The rear of a drone's battery box opens for changing packs, and this part closes it. Datum: top of the box's floor at the box centre, y toward the rear.

- The box is 204 mm wide. Its roof is 170 mm high outside and ends at y = 140; the sides end 1.5 mm before that.
- M4 nuts are set in the floor at x = ±53, y = 153, and in the roof at x = ±88, y = 129. All open upward.
- They take hand screws with 16 mm heads.
- The packs weigh 14 kg together and end at y = 134. A 10 mm foam pad on this part should press on them lightly.
- The packs warm up in flight and need air.
- Outdoors, −20 to 50 °C; opened several times a day.
- 150 a year.

All four nuts open upward, so the door needs a level flange at each end. One strip of 1.52 mm 5052, cut by laser and bent twice, gives that: the foot turns outward onto the floor and the lip turns inward over the roof.

The wall's inner face is at y = 141.8. That squeezes the 10 mm pad by about 2 mm, and the lip's inside bend clears the roof's edge by 0.3 mm. The foot is 19 mm deep, so the 16 mm screw heads clear the wall; the lip is 22 mm.

The holes are 5.5 mm for M4, so the door finds its screws even when the pads push it off a little. At 1 g the packs push with 137 N, light work for four M4 screws.

Five rows of 14 mm slots, in pairs and single by turns, let air through. The door is 200 mm wide, 2 mm inside the box on each side.

The part in CadQuery (millimetres):

```python
"""Box door."""

import cadquery as cq

M5 = 5
CLEAR = {3: 3.4, 4: 4.5, 5: 5.5, 6: 6.6}
BOX_W = 204
BOX_L = 280
BOX_H = 170
BOX_T = 1.52
BOX_BEND = 1.52
BOX_FOOT = 16
BOX_GAP = 0.3
VENT_W, VENT_STEP, VENT_PAIR, VENT_SINGLE, VENT_X = 14, 31.5, 52, 72, 36
VENT_Z = 15.5
VENT_ROWS = 5
DOOR_LIP = 22
DOOR_FOOT_SCREWS = [(x, 153) for x in (-53, 53)]
DOOR_TOP_SCREWS = [(x, 129) for x in (-88, 88)]

BEND_OUT = BOX_BEND + BOX_T


def vents(first, rows):
    """Rows of slots up the y axis, paired and single by turns."""
    pairs = [(x, first + row * VENT_STEP) for row in range(0, rows, 2) for x in (-VENT_X, VENT_X)]
    singles = [(0, first + row * VENT_STEP) for row in range(1, rows, 2)]
    return (
        cq.Sketch()
        .push(pairs)
        .slot(VENT_PAIR - VENT_W, VENT_W)
        .reset()
        .push(singles)
        .slot(VENT_SINGLE - VENT_W, VENT_W)
        .reset()
    )


def wall_section(out, inner, foot=BOX_FOOT, top=BOX_H):
    """A wall of the box that stands at out: its flange on top reaches in to inner, its foot turns outward."""
    return (
        cq.Workplane("YZ")
        .moveTo(inner, top)
        .lineTo(out - BEND_OUT, top)
        .tangentArcPoint((BEND_OUT, -BEND_OUT))
        .lineTo(out, BOX_T + BOX_BEND)
        .tangentArcPoint((BOX_BEND, -BOX_BEND))
        .lineTo(out + foot, BOX_T)
        .lineTo(out + foot, 0)
        .lineTo(out - BOX_T + BEND_OUT, 0)
        .tangentArcPoint((-BEND_OUT, BEND_OUT))
        .lineTo(out - BOX_T, top - BEND_OUT)
        .tangentArcPoint((-BOX_BEND, BOX_BEND))
        .lineTo(inner, top - BOX_T)
        .close()
    )


DOOR_Y = BOX_L / 2 + BOX_GAP + BEND_OUT  # outer face
DOOR_W, DOOR_FOOT = BOX_W - 4, 19

wall_vents, top = vents(VENT_Z, VENT_ROWS), BOX_H + BOX_T
door = (
    wall_section(DOOR_Y, DOOR_Y - DOOR_LIP, DOOR_FOOT, top)
    .extrude(DOOR_W / 2, both=True)
    .copyWorkplane(cq.Workplane("XZ", origin=(0, DOOR_Y, 0)))
    .placeSketch(wall_vents)
    .cutBlind(BOX_T)
    .copyWorkplane(cq.Workplane("XY", origin=(0, 0, BOX_T)))
    .pushPoints(DOOR_FOOT_SCREWS)
    .hole(CLEAR[M5], BOX_T)
    .copyWorkplane(cq.Workplane("XY", origin=(0, 0, top)))
    .pushPoints(DOOR_TOP_SCREWS)
    .hole(CLEAR[M5], BOX_T)
)

result = door
```
